On the lid of a robotic mower sits a round control, 205 mm across, with a height dial in a glowing ring; this part is its base. The datum is the dial's axis at the lid's flat top. A switch, its nut and a cable grommet need the middle free to 33 mm radius. The LED board is a ring of 78 to 132 mm diameter, 1.6 thick, with three 3.2 mm holes at 48 mm radius, and gets potted under 2 mm of clear resin. The light ring rests 8 mm up and reaches 71 mm radius; an outer trim ring rests 14 mm up at the rim. Its four bosses come down to 2.5 mm at 85 mm radius, 35° either side of fore and aft, and take screws from below the lid. On the right the lid's side slopes from 83.8 mm out at the top to 84.9 mm out 45 mm down. Beyond it the body shell, open to 104 mm radius round this control, lies up to 35 mm below the lid's top. Rain gets past the dial. 60,000 a year.

This is a visible part in full sun with a lot of shape, so I injection mould it in ASA, which keeps its colour outdoors.

The base is a 2.5 mm plate, clamped between lid and trim ring by screws through four 3.9 mm holes. Two low walls on it form a trough from 38.2 to 68 mm radius. The LED board drops in over three pegs, and the trough holds the resin, 3.7 mm deep, without any extra mould. The outer wall also carries the light ring.

Rain that passes the dial lands on the resin. Six gaps in the outer wall start level with the resin's surface, while the inner wall stays higher, so water runs outward and leaves through a slot in the plate that reaches past the lid's edge.

The rim wall rises 14 mm to the trim ring. Where the turret overhangs the lid, it also hangs down 45 mm, at least 10 mm past the shell's surface, so no gap shows.

CAD program (OpenSCAD, mm):

```openscad
// Turret, the base of the round control. The dial's axis is x = y = 0, with x forward and y to the left;
// z counts from the ground, so the lid's flat top is at z = 260.

$fn = 96;
eps = 0.01;

DRAFT = 1;
ST35_CLEAR = 3.9;  // the clearance hole of a thread-forming screw
TURRET = [248, -62];
TUB_Y = 148;
LID_TOP = 260;
TURRET_R = 102.5;
TURRET_Z = [215, 274];
TURRET_PLATE = 262.5;
TURRET_ANGLES = [35, 145, 215, 325];
TURRET_BOLT_R = 85;
LED_ANGLES = [90, 210, 330];
LED_PEG_R = 48;
TROUGH = [38.2, 68];  // the ring board lies potted in a trough
POTTING_Z = 266.2;
TURRET_SLOTS = [40, 60, 140, 220, 320];
LIGHT_Z = [268, 280];

function lean(depth, degrees = DRAFT) = abs(depth) * tan(degrees);

module polar(radius, degrees) {
    rotate([0, 0, degrees]) translate([radius, 0, 0]) children();
}

// A round post, d across at z0, narrowing toward z1.
module post(d, z0, z1, draft = DRAFT) {
    translate([0, 0, z0])
        cylinder(h = z1 - z0, r1 = d / 2, r2 = d / 2 - lean(z1 - z0, draft));
}

// A centred rectangular cutter, size at z0, widening toward z1 by the draft.
module notch(size, z0, z1) {
    grow = 2 * lean(z1 - z0);
    translate([0, 0, z0])
        linear_extrude(height = z1 - z0, scale = [1 + grow / size[0], 1 + grow / size[1]])
            square(size, center = true);
}

// The profile of a ring wall, narrowing on its way up by the draft.
module ring_profile(inner, outer, z0, z1) {
    slim = lean(z1 - z0);
    polygon([[inner, z0], [outer, z0], [outer - slim, z1], [inner + slim, z1]]);
}

// The lid's room in the turret, whose wall hangs down only outside the lid.
module turret_clearance() {
    side = -TUB_Y - TURRET[1];
    rotate([90, 0, 90])
        linear_extrude(height = 300, center = true)
            polygon([
                [side + 0.6, TURRET_Z[0] - 5], [150, TURRET_Z[0] - 5],
                [150, LID_TOP], [side + 1.7, LID_TOP]
            ]);
}

// Leads the rain that has run off the potting out over the lid's edge.
module turret_drain() {
    translate([0, 0, LID_TOP - eps])
        linear_extrude(height = TURRET_PLATE - LID_TOP + 2 * eps)
            offset(r = 2) offset(delta = -2)
                translate([-6, -96]) square([12, 22]);
}

module turret_pegs() {
    for (angle = LED_ANGLES)
        polar(LED_PEG_R, angle)
            post(3 + 2 * lean(eps), TURRET_PLATE - eps, TURRET_PLATE + 2.8);
}

module turret_body() {
    r = TURRET_R;
    low = TURRET_Z[0];
    high = TURRET_Z[1];
    inner = TROUGH[0];
    outer = TROUGH[1];
    rotate_extrude($fn = 360) {
        polygon([
            [inner - 2, LID_TOP], [r - 2.8, LID_TOP], [r - 2.2, low], [r + 0.4, low],
            [r - 0.4, high], [r - 2.6, high], [r - 2.8, TURRET_PLATE], [inner - 2, TURRET_PLATE]
        ]);
        // the trough's walls; the outer wall carries the light ring
        ring_profile(inner - 2, inner, TURRET_PLATE, LIGHT_Z[0] + 0.4);
        ring_profile(outer, outer + 2, TURRET_PLATE, LIGHT_Z[0]);
    }
}

module turret() {
    difference() {
        union() {
            turret_body();
            turret_pegs();
        }
        turret_clearance();
        turret_drain();
        // the rain that passes the dial leaves by these gaps
        for (k = [0:5])
            polar(TROUGH[1] + 1, 30 + 60 * k)
                notch([6, 14], POTTING_Z, LIGHT_Z[0] + 1);
        for (angle = TURRET_SLOTS)
            polar(TURRET_R - 1.5, angle)
                notch([5, 6], TURRET_Z[1] - 1.4, TURRET_Z[1] + 1);
        for (angle = TURRET_ANGLES)
            polar(TURRET_BOLT_R, angle)
                post(ST35_CLEAR, LID_TOP - eps, TURRET_PLATE + eps, 0);
    }
}

turret();
```
